Datum: the mower's centre line; nose toward −y; z above the ground.
- Skirts a robotic mower's body below its shell, and carries the bumper and a 1.2 kg trimmer pod.
- Fixed under a tub floor at z 141, with 4.2 mm screws at (±60, −245) and (±144, −170), (±144, −70), (±144, 30).
- Eight screws of the lid and the shell, with 8 mm heads, are driven from below through the band, at (±34, −264.7), (±95, −264.7), (±193, −150) and (±203, −20).
- Bumper: a shelf between z 106.5 and 110, hung at (0, −292) and (±198, −194), slides back 15 mm. Its slots take 10 mm guides. Two posts on it, 10.5 mm across at (±60, −226), reach up to z 139.
- Two bumper springs, 9 mm across and 45 mm long, start at (±22, −305) and push back with up to about 100 N together.
- Pod: four screws at x 216, y −118 and 28, z 88 and 128. Its leads, with plugs up to 18 x 8 mm, pass at y −75, z 122.
- Casters need the room ahead of y −156 below z 110; wheels need all the room behind y 54. The casters' towers, 17 mm across at (±126, −226), reach from the tub down to z 135, and within 49 mm of their axes the casters' rods swing up to z 121.
- Stones and knocks; 60,000 a year.

This piece takes knocks, so it is moulded in unfilled polypropylene, which gives rather than cracks. Walls are 3.5 mm; the flanks thin to 3 mm just under the top. The tub's floor already closes the middle, so the band is an open frame, which saves material.

Three 10 mm pegs guide the bumper. Each has a shoulder at z 110.3 and ends at z 106.2, so a washer under it can't clamp the shelf, which has 0.6 mm of play at the middle peg. Gussets along y brace the pegs against a frontal knock. Behind each spring a tab with a rib takes the thrust.

The skirts reach down to z 68 only between casters and wheels. Four pads on the left flank meet the pod at x 216, beside a 24 x 22 mm window for its plugs. These face sideways, so the mould needs one slide there.

The model, in build123d:

```python
"""Lower band."""

import math
from functools import cache
from build123d import *

SIDES = (-1, 1)
CUT = Mode.SUBTRACT
FLANK = Plane.YZ
WALL = 3.5
RIB = 1.8
PILOT = 3.3
CLEAR = 4.5


def mirrored(*spots):
    """The spots on +x, each followed by its twin on -x."""
    return [(side * x, *rest) for x, *rest in spots for side in (1, -1)]


def both(*half):
    """A symmetric outline from its corners on +x, listed anticlockwise."""
    return [*half, *[(-x, y, r) for x, y, r in reversed(half) if x]]


def rect(x0, x1, y0, y1, r=0):
    return [(x0, y0, r), (x1, y0, r), (x1, y1, r), (x0, y1, r)]


def around(x, y, w, h, r=0):
    return rect(x - w / 2, x + w / 2, y - h / 2, y + h / 2, r)


BAND_Z, SKIRT_Z, SKIRT_FRONT, SKIRT_BACK = 110.4, 68, -156, 54
BAND_TOP = both((0, -317, 900), (139, -307, 10), (213.5, -224, 30), (214, 70, 0))
BAND_FOOT = both((0, -326, 900), (144, -320, 10), (215.5, -236, 30), (215.5, 70, 0))
BUMPER_Z = 110
BUMPER_TRAVEL = 15
BUMPER_GUIDES = [(0, -292), *mirrored((198, -194))]
GUIDE_D = 10
GUIDE_Z = BUMPER_Z - WALL - 0.3
BUMPER_SPRINGS = mirrored((22, -305))
BUMPER_SPRING_L = 45
SPRING_D = 9
RIM_Z = 172
FLOOR_Z = 141
NOSE_SCREWS = mirrored((34, -264.7), (95, -264.7))  # these go in from below
SHELL_SCREWS = mirrored((193, -150, RIM_Z), (203, -20, RIM_Z), (114.5, 304.5, 218))
BAND_SCREWS = mirrored((60, -245), (144, -170), (144, -70), (144, 30))
BAND_X = 216
BAND_PAD_X = 210.8
POD_MOUNTS = [(y, z) for y in (-118, 28) for z in (88, 128)]
LEAD_WAY_Y = -75
LEAD_WAY_Z = 122


def outline(corners, grow=0.0, z=0.0):
    """A closed wire through anticlockwise corners (x, y, radius), moved outward by grow."""
    points, bends = [Vector(x, y, z) for x, y, _ in corners], []
    for k, (here, corner) in enumerate(zip(points, corners)):
        come, go = (here - points[k - 1]).normalized(), (points[(k + 1) % len(points)] - here).normalized()
        turn = math.atan2(come.cross(go).Z, come.dot(go))
        out = Vector(come.Y + go.Y, -come.X - go.X).normalized()
        here += out * (grow / math.cos(turn / 2))
        r = max(corner[2] + math.copysign(1, turn) * grow, 0.3) if corner[2] else 0
        reach = r * math.tan(abs(turn) / 2)
        bends.append((here - come * reach, here - out * math.copysign(r / math.cos(turn / 2) - r, turn), here + go * reach))
    edges = []
    for (a, b, c), following in zip(bends, bends[1:] + bends[:1]):
        edges += [Edge.make_three_point_arc(a, b, c)] if (a - c).length else []
        edges.append(Edge.make_line(c, following[0]))
    return Wire(edges)


def prism(corners, z0, z1, draft=1.0, grow=0.0, on=Plane.XY):
    """The outline at z0, drawn in by the draft on its way to z1."""
    less = abs(z1 - z0) * math.tan(math.radians(draft))
    return Solid.make_loft([on * outline(corners, grow, z0), on * outline(corners, grow - less, z1)], ruled=True)


def pegs(spots, d, z0, z1, draft=0.5, on=Plane.XY):
    """Round posts, or the pins that core holes: d across at z0, drawn in by the draft on their way to z1."""
    h, way = abs(z1 - z0), on.z_dir * math.copysign(1, z1 - z0)
    feet = [Plane(on.from_local_coords((x, y, z0)), x_dir=on.x_dir, z_dir=way) for x, y, *_ in spots]
    less = h * math.tan(math.radians(draft))
    return [Solid.make_cone(d / 2, d / 2 - less, h, foot) if draft else Solid.make_cylinder(d / 2, h, foot) for foot in feet]


def holes(spots, d, z0, z1, on=Plane.XY):
    return pegs(spots, d, z0, z1, 0, on)


def rib(a, b, z0, z1, t=RIB + 0.4, on=Plane.XY):
    """A drafted rib from a to b, t thick at its root z0."""
    side = Vector(b[1] - a[1], a[0] - b[0]).normalized() * (t / 2)
    return prism([(p[0] + s * side.X, p[1] + s * side.Y, 0) for p, s in ((a, 1), (b, 1), (b, -1), (a, -1))], z0, z1, 0.6, on=on)


def band_body(inset=0.0):
    top = FLOOR_Z - inset
    with BuildPart() as body:
        add(Solid.make_loft([outline(BAND_FOOT, -inset, BAND_Z), outline(BAND_TOP, -inset * 0.8, top)], ruled=True))
        add(prism(BAND_FOOT, BAND_Z, SKIRT_Z - inset, -0.6, -inset))
    return body.part


def band_cutaway():
    """What the band leaves free for bumper and wheels."""
    return [prism([(-400, 40, 0), (SKIRT_FRONT + 3, 40, 0), (SKIRT_FRONT, BAND_Z, 0), (-400, BAND_Z, 0)], -300, 300, 0, on=FLANK),
            prism([(SKIRT_BACK - 6, 40, 0), (120, 40, 0), (120, 160, 0), (SKIRT_BACK, 160, 0)], -300, 300, 0, on=FLANK)]


def lead_way(x0, x1):
    """The window that passes the trimmer's leads with their plugs."""
    return prism(around(LEAD_WAY_Y, LEAD_WAY_Z, 24, 22, 6), x0, x1, -1, on=FLANK)


@cache
def make_lower_band():
    under = FLOOR_Z - WALL
    inside = both((100, -237, 4), (108, -243, 4), (141, -243, 8), (141, -212, 4), (137, -206, 4), (137, 90, 0))
    with BuildPart() as band:
        add(band_body())
        add(band_body(WALL), mode=CUT)
        add([*band_cutaway(), prism(inside, under - 1, FLOOR_Z + 1, -1)], mode=CUT)
        add(pegs(BUMPER_GUIDES, GUIDE_D, BUMPER_Z + 0.3, GUIDE_Z, 1) + pegs(BUMPER_GUIDES, GUIDE_D + 2, BUMPER_Z + 0.3, under + 1, -0.5))
        ribs = [rib((x, y - 24), (x, y + 22), under + 1, BUMPER_Z + 1.5, 2.6) for x, y in BUMPER_GUIDES]  # gussets take the bumper's knock
        ribs += [rib((x - 14, y), (x + 14, y), under + 1, BUMPER_Z + 1.5) for x, y in BUMPER_GUIDES[1:]]
        for x, y in BUMPER_SPRINGS:  # a blade keeps each spring in its trough, a tab backs it
            ribs += [rib((x, y + BUMPER_TRAVEL + 2), (x, y + BUMPER_SPRING_L + 1), under + 1, BUMPER_Z + SPRING_D + 0.5),
                     prism(rect(x - 3.3, x + 3.3, y + BUMPER_SPRING_L + 0.08, y + BUMPER_SPRING_L + 2.4), BUMPER_Z + 1, under + 1, -0.5),
                     rib((x, y + BUMPER_SPRING_L + 1), (x, y + BUMPER_SPRING_L + 14), under + 1, BUMPER_Z + 1.5)]
        add(ribs + [rib((side * 165, y), (side * 213, y), under + 1, 124) for side in SIDES for y in (-134, -90, 10, 44)])
        add([prism(rect(BAND_PAD_X, BAND_X - 2.6, y - 5, y + 5), under, z - 6, 0.5) for y, z in POD_MOUNTS[::2]] + pegs(POD_MOUNTS, 10, BAND_X, BAND_X - 2.5, -3, FLANK))
        add(pegs(BUMPER_GUIDES, PILOT, GUIDE_Z, BUMPER_Z + 8) + pegs(BUMPER_GUIDES, 5.6, BUMPER_Z + 8, FLOOR_Z + 1, -0.5), mode=CUT)
        ways = holes(BAND_SCREWS, CLEAR, under - 1, FLOOR_Z) + holes(SHELL_SCREWS[:4] + NOSE_SCREWS, 13, under - 1, FLOOR_Z)
        add(ways + holes(POD_MOUNTS, CLEAR, 208, 220, FLANK) + [lead_way(208, 220)], mode=CUT)
    return band.part


result = make_lower_band()
```
